The user of a foot pump reads its gauge from standing height, through a clear cover. Heights are from the dial's face.

- Stands on the rim of the dial, which is 65.6 mm across and gives 0.3 mm under a push.
- The pointer's hub turns below it and reaches 2.4 mm.
- A snap-on bezel holds it down with a ledge at 5.4 mm, from 59 to 63.2 mm in diameter. Outside that, the bezel's inside slopes down and outward, to 69.8 mm in diameter at 0.8 mm.
- The whole 59 mm opening must give a clear, flat view.
- A thumb pressing the middle with 30 N must not push it onto the pointer.
- Dropped tools, grit, -10 to +50 °C.
- 50,000 a year.

Polycarbonate is clear and survives a dropped spanner, so I mould the lens in it, as a flat disc with a short skirt. The disc is 2.2 mm thick and the skirt 1.9 to 2.2 mm, which lets the part cool evenly and keeps sink marks out of the view.

The skirt stands on the dial's rim and brings the top to 5.4 mm, right under the bezel's ledge. The disc's underside is then 3.2 mm above the dial, 0.8 mm clear of the pointer's hub. With 30 N in the middle, a 2.2 mm disc over a 30.8 mm radius sags 0.6 mm at most, if its edge is free to tilt. The skirt reduces that, but the rim gives 0.3 mm too, so the clearance is to be tested.

The skirt begins at 30.6 mm radius, outside the 29.5 mm that the bezel leaves open, so it does not show from straight above. The upper edge is bevelled, because the bezel narrows toward its ledge. The bevel is 1.4 mm wide and reaches 2 mm down. At 1.4 mm down, its lower edge would be 65.4 mm across where the bezel has 65.2 mm, and the two would collide by 0.1 mm all round. At 2 mm down, 3.4 mm above the dial, the bezel has 66.1 mm, which leaves a gap of 0.3 mm.

The part in CadQuery (millimetres):

```python
"""Lens. The dial's face, on which it stands, is at z = 28.61."""

import cadquery as cq

DIAL_R = 32.8
DIAL_T = 0.61
DIAL_AT = 28
LENS_TOP = 34
LENS_T = 2.2

foot_at = DIAL_AT + DIAL_T

result = (
    cq.Workplane("XZ")
    .polyline([
        (0, LENS_TOP - LENS_T),
        (DIAL_R - 2, LENS_TOP - LENS_T),
        (DIAL_R - LENS_T, foot_at),
        (DIAL_R, foot_at),
        (DIAL_R - 0.1, LENS_TOP - 2),  # bevel, clear of the bezel's slope
        (DIAL_R - 1.5, LENS_TOP),
        (0, LENS_TOP),
    ])
    .close()
    .revolve(360, (0, 0), (0, 1))
    # inner corner under the glass, second smallest circle
    .edges(cq.selectors.RadiusNthSelector(1))
    .fillet(0.8)
)
```
